This part is the conductor in the neutral bushing of a 630 kVA oil transformer. Heights are from the top of the cover.

- Inside, in oil, it joins a copper palm that lies from -54 to -42 and has a 20.1 through hole.
- It passes porcelains with 22 bores. A rubber ring, 19 in the bore, seals on it from 58 to 64.5.
- A porcelain cap ends at 86. On it sit a washer (3) and two thin M20 nuts (10 each), which draw the bushing together.
- The site's cable lugs follow, up to 40 thick in all, then another washer and thin nut (3 and 10). The operator's spares are for an M20 stud.

It carries up to 630 A for decades, and 20 kA for 2 s in a fault. The upper end stands in the rain. We need 500 a year.

The fault current decides the material. 20 kA through the 245 mm² of an M20 thread is 82 A/mm², which warms copper by about 80 K in 2 s. Brass conducts about a quarter as well and would heat several times as much. So the stem is drawn ETP copper bar, 20 across, with turned ends and an M20 x 2.5 thread.

It is 225.5 long, from -55.5 to 170. The lower end stands 1.5 out of the palm, so its chamfer lies outside and the full 12 of the hole is silver-brazed, with a gap of 0.05 all round. At the top, the nuts, washers and 40 of lugs reach 162.

The thread starts at 81. That is 5 below the cap's top, so the nut can draw the cap down, while the rubber ring still seals on smooth bar. The stem is tinned after brazing, whose heat would melt the tin.

CAD program (CadQuery, mm):

```python
"""Neutral stem, upright, with its lower end on z = 0, which is -55.5 from the top of the cover. The heights named below are from the ground."""

import cadquery as cq

CHAMFER = 1.5
CUSHION_T = 2  # between porcelain and metal
BASE_H = 80
PAN_H, COLLAR_H = 155, 55
RIM_T = 8
FIN_H = 700
SEAM_ROOM = 5  # part of the tank's height, above and below its cooling fins
POST_Z, POST_H = BASE_H + PAN_H, FIN_H + 2 * SEAM_ROOM
COLLAR_Z = POST_Z + POST_H
RIM_Z = COLLAR_Z + COLLAR_H
GASKET_Z = RIM_Z + RIM_T
STOP_T = 6
UNDER_Z = GASKET_Z + STOP_T
INNER_H = 32
INNER_Z = UNDER_Z - CUSHION_T - INNER_H
STEM_FOOT_Z = INNER_Z - CUSHION_T  # the face that bears up on the inner porcelain
N_STEM = 20
N_STEM_TOP = 1190
N_FOOT_T = 12
N_FOOT_Z = STEM_FOOT_Z - N_FOOT_T
N_STEM_Z = N_FOOT_Z - CHAMFER
d = N_STEM
length = N_STEM_TOP - N_STEM_Z
edge = CHAMFER

result = cq.Workplane("XY").circle(d / 2).extrude(length)
if edge:
    result = result.edges("%CIRCLE").chamfer(edge)
```
